- Turns a paddle leg against its spring, and is thrown back by that spring when the driving teeth run out.
- Datum: pivot axis and this gear's underside, which lies 0.2 mm above a fixed deck. Angles are from the leg's line, forward positive.
- Pivot: 2 mm carbon rod. A 5 mm retaining ring sits 1.7 mm above the datum.
- Leg: joined below by glue and a 1.2 mm drive pin at 5.2 mm radius, 0°.
- Spring: a pin with a 1.5 × 2.8 mm spigot at 5.2 mm radius, -45°; up to 8.4 N. Its link leaves 5.35 mm up and falls about one in four.
- Driver: six teeth of an eight-tooth pinion, module 0.5, 5 mm across the tips. Its axis crosses the pivot's 4.25 mm up, on the robot's inner side, and it covers radii of 3.5 to 8.5 mm.
- Winding: from 50° behind the beam line to 40° ahead, 60 mN m. The resting leg may lie 2.5° off.
- 5 a year, greased.

A face gear lets a pinion on a crossing shaft drive the leg. With 26 teeth of module 0.5 the pitch radius is 6.5 mm, inside a tooth ring from 6.3 to 7.5 mm, and 60 mN m is 9.2 N at the teeth.

The gaps are not all alike. The first has a wider mouth, so the pinion's first tooth enters even if the leg rests a little off its place. The tooth that releases last stands 0.15 mm above the others, which therefore fly back clear under the pinion. Its edge is cut back to lie along the pinion's tip as that lets go, so the load rests on a line and not on a corner.

The disc inside the teeth is 1.5 mm thick. A boss 3.2 mm across and 2.8 mm high gives the spring pin its full depth, away from the working teeth.

Such flanks suit no ordinary cutter, so the gear is printed in resin, teeth up, to keep supports off them. The pivot bore and both pin holes are drilled.

CAD program (CadQuery, mm):

```python
"""Right crown gear. The drive pin's hole lies ahead of +x, the spring pin's boss behind it."""

from math import cos, radians, sin
import cadquery as cq

REST = -50
CROWN_D, CROWN_T, CROWN_TEETH, CROWN_FACE = 15, 1.5, 26, 1.2
CROWN_RIM = 1.6
CROWN_DEPTH = 0.9
BOSS_D = 3.2
GAP_AT, GAP_FLOOR, GAP_MOUTH = (6.2, 6.6, 7, 7.6), (0.54, 0.32, 0.24, 0.14), (0.98, 1.04, 1.24, 1.54)
FIRST_BEHIND, FIRST_AHEAD = (0.35, 0.3, 0.25, 0.15), (0, 0, 0.05, 0.15)
LAST_AHEAD = (0.3, 0.18, 0, 0)
GAP_SLACK = 0.1  # taken off the idle flank of all teeth but two, for 0.16 of backlash
TOOTH_STEP = 0.15  # the other teeth are so much lower, and fly back clear under the pinion
FIRST_GAP = 0.8  # pitches by which a resting crown's first gap lies ahead of the pinion
PIN_D, PIN_R, PIN_SPREAD = 1.2, 5.2, 45
SPIGOT_D, SPIGOT_L = 1.5, 2.8
PLAY = 0.05
LEAD_IN = 0.15
SHAFT = 2
PINION_KEPT = 6
SIDES = (1, -1)


def polar(r, angle):
    return r * cos(radians(angle)), r * sin(radians(angle))


CROWN_PITCH = 360 / CROWN_TEETH
CROWN_PINS = [polar(PIN_R, side * PIN_SPREAD / 2) for side in SIDES]


def sector(r, start, end):
    return (
        cq.Workplane("XY")
        .lineTo(*polar(r, start))
        .threePointArc(polar(r, (start + end) / 2), polar(r, end))
        .close()
    )


def is_mouth(edge, *bores):
    """Whether a round edge belongs to a bore of one of those diameters."""
    return any(abs(2 * edge.radius() - d) < 1e-3 for d in bores)


def crown_gap(ahead=(0, 0, 0, 0), behind=(0, 0, 0, 0), slack=GAP_SLACK):
    """A tooth gap along +x, whose mouth may be widened ahead (+y, the driven flank) and behind; it is drawn to twice its depth."""
    sections = []
    for x, floor, mouth, front, back in zip(GAP_AT, GAP_FLOOR, GAP_MOUTH, ahead, behind):
        top = mouth - floor / 2
        z = CROWN_RIM + 2 * CROWN_DEPTH
        points = [
            (x, -floor / 2 - slack, CROWN_RIM),
            (x, floor / 2, CROWN_RIM),
            (x, top + 2 * front, z),
            (x, -top - slack - 2 * back, z),
        ]
        sections.append(cq.Wire.makePolygon([cq.Vector(*p) for p in points], close=True))
    return cq.Solid.makeLoft(sections, True)


drive_pin, spring_pin = CROWN_PINS
first = 180 - FIRST_GAP * CROWN_PITCH - REST + PIN_SPREAD / 2
last = first - (PINION_KEPT - 1) * CROWN_PITCH
gaps = [crown_gap()] * CROWN_TEETH
gaps[0], gaps[PINION_KEPT - 1], gaps[PINION_KEPT] = crown_gap(FIRST_AHEAD, FIRST_BEHIND, 0), crown_gap(LAST_AHEAD), crown_gap(slack=0)

crown = (
    cq.Workplane("XY")
    .circle(CROWN_D / 2)
    .extrude(CROWN_RIM + CROWN_DEPTH - TOOTH_STEP)
    .union(sector(CROWN_D / 2, last, last + CROWN_PITCH).extrude(CROWN_RIM + CROWN_DEPTH))
    .cut(cq.Workplane("XY", origin=(0, 0, CROWN_T)).circle(CROWN_D / 2 - CROWN_FACE).extrude(CROWN_RIM))
)
for k, gap in enumerate(gaps):
    crown = crown.cut(gap.rotate(cq.Vector(0, 0, 0), cq.Vector(0, 0, 1), first - k * CROWN_PITCH))

boss = cq.Workplane("XY").moveTo(*spring_pin).circle(BOSS_D / 2).extrude(SPIGOT_L)
bores = (
    cq.Workplane("XY")
    .circle((SHAFT + PLAY) / 2)
    .moveTo(*spring_pin)
    .circle((SPIGOT_D + PLAY) / 2)
    .moveTo(*drive_pin)
    .circle((PIN_D + PLAY) / 2)
    .extrude(SPIGOT_L)
)
crown = crown.union(boss).cut(bores)

result = (
    crown.edges("%CIRCLE")
    .filter(
        lambda e: is_mouth(e, SHAFT + PLAY, SPIGOT_D + PLAY)
        or (is_mouth(e, PIN_D + PLAY) and e.Center().z < CROWN_T / 2)
    )
    .chamfer(LEAD_IN)
)
```
